A commutator's 21 copper bars need a core that holds them on the shaft and insulates them from it and from each other, at 24 V.

The shaft has a 16.05 mm knurl. Around its axis the bars stand at equal angles, 34 mm long. Each has a foot 3.4 mm wide at 19.1 mm radius, narrowing to a 2.2 mm neck at 21.2 mm; the wide head begins at 21.5 mm. Brushes run on the heads at 24 mm radius, and that track is turned true after winding and wears in use. Neighbouring heads are 0.8 mm apart at the track.

It turns at 3,000 rpm, and each bar pulls outward with about 17 N. Coil ends are fused to the bars, so the core sees short, strong heat. 4,000 a year.

Heat from fusing rules out plastics that melt, so I choose phenolic, pressed into the ring of bars in one shot. It flows round every foot and neck. Once cured, the 3.4 mm foot cannot pass the 2.2 mm neck, which holds each bar against its 17 N without a clamp ring.

Between the bars and the 16 mm bore lie 11 mm of solid phenolic. That insulates far beyond 24 V and gives a stiff wall for the press fit. The bore is reamed after moulding.

The outside is 44 mm at one end and 44.7 mm at the other, with a 0.6 degree draft. It fills the gaps between the bars only to about 22 mm radius, so the phenolic starts at least 1.6 mm below the brush track. The brushes touch copper alone, and the track can be turned and can wear before it meets the phenolic.

The model, in build123d:

```python
"""Commutator hub."""

from math import cos, degrees, radians, sin, tan
from build123d import *

DRAFT = 1.5
SLOTS = 21
WIRE = 1.5
COMM_D = 48
COMM_L = 34
COMM_BORE = 16
COMM_HUB_D = 44
BAR_GAP = 0.8
RISER_R = 27.5
RISER_FLOOR = 24.3


def section(points):
    """Half the section of a round piece, from its (r, z) corners."""
    return Face(Wire.make_polygon([(r, 0, z) for r, z in points]))


def turned(points):
    return Solid.revolve(section(points), 360, Axis.Z)


def peg(d, tip, root, draft=DRAFT):
    """A round boss or core on Z: d across at its tip, wider toward its root."""
    return turned([(0, tip), (d / 2, tip), (d / 2 + abs(root - tip) * tan(radians(draft)), root), (0, root)])


def polar(r, angle):
    return r * cos(radians(angle)), r * sin(radians(angle))


BAR_HALF = 180 / SLOTS - degrees(BAR_GAP / COMM_D)
BAR_SIDE = [(RISER_FLOOR, WIRE / 2), (RISER_R, WIRE / 2), polar(RISER_R, BAR_HALF), polar(21.5, BAR_HALF), (21.2, 1.1), (19.1, 1.7)]  # slot, head and dovetail
BAR_SECTION = BAR_SIDE + [(x, -y) for x, y in BAR_SIDE[::-1]]


def drawn_bar():
    with BuildPart() as bar:
        with BuildSketch():
            Polygon(*BAR_SECTION, align=None)
        extrude(amount=COMM_L)
    return bar.part


with BuildPart() as hub:
    add(peg(COMM_HUB_D, 0, COMM_L, 0.6))
    Hole(COMM_BORE / 2)
    with PolarLocations(0, SLOTS):
        add(drawn_bar(), mode=Mode.SUBTRACT)

result = hub.part
```
